The upper end of a long ball screw hangs free inside a cylinder's hollow rod and would whip without support. The screw is 32 mm thick and ends in a 20 mm stub, 21.8 mm long, with an M8 thread in its end; a 34 mm washer goes over the tip. The rod's honed steel bore is 50 mm. The screw turns at up to 1,000 rpm while the rod slides over it at up to 333 mm/s through 600 mm, and the rod is closed at its far end, so air must get past. The load is only the screw's own unbalance and, as the cylinder leans by up to 40°, a share of the screw's 5 kg weight, under 20 N. Each machine has six cylinders and we build thirty machines a year.

This piece rubs on a steel bore at 2.6 m/s with little load and little grease, which suits acetal. It is turned from rod and needs no mould.

The outside is 49.6 mm. The 0.4 mm of play lets it turn freely, yet holds the tip within 0.2 mm of centre. Both ends are chamfered by 1 mm so that it enters the rod.

It is 22 mm long, 0.2 more than the stub, so the washer clamps it against the screw's shoulder and it turns with the screw.

The sliding rod moves 0.65 litres of air a second. Three 4 mm holes add 38 mm² to the 31 mm² of the gap, which brings the air down to about 10 m/s. They lie 20.5 mm from the axis, just outside the washer's edge, so they stay open.

The part in CadQuery (millimetres):

```python
"""Tip guide."""

import cadquery as cq

ROD_BORE = 50
TIP_D = 20
GUIDE_L, GUIDE_PLAY = 22, 0.4
TIP_VENT_D = 4

result = (
    cq.Workplane("XY")
    .circle((ROD_BORE - GUIDE_PLAY) / 2)
    .circle(TIP_D / 2)
    .extrude(GUIDE_L)
    .faces("<Z or >Z")
    .edges()
    .chamfer(1)
    .faces(">Z")
    .workplane(origin=(0, 0, GUIDE_L))
    .polarArray(20.5, 0, 360, 3)
    .hole(TIP_VENT_D)
)
```
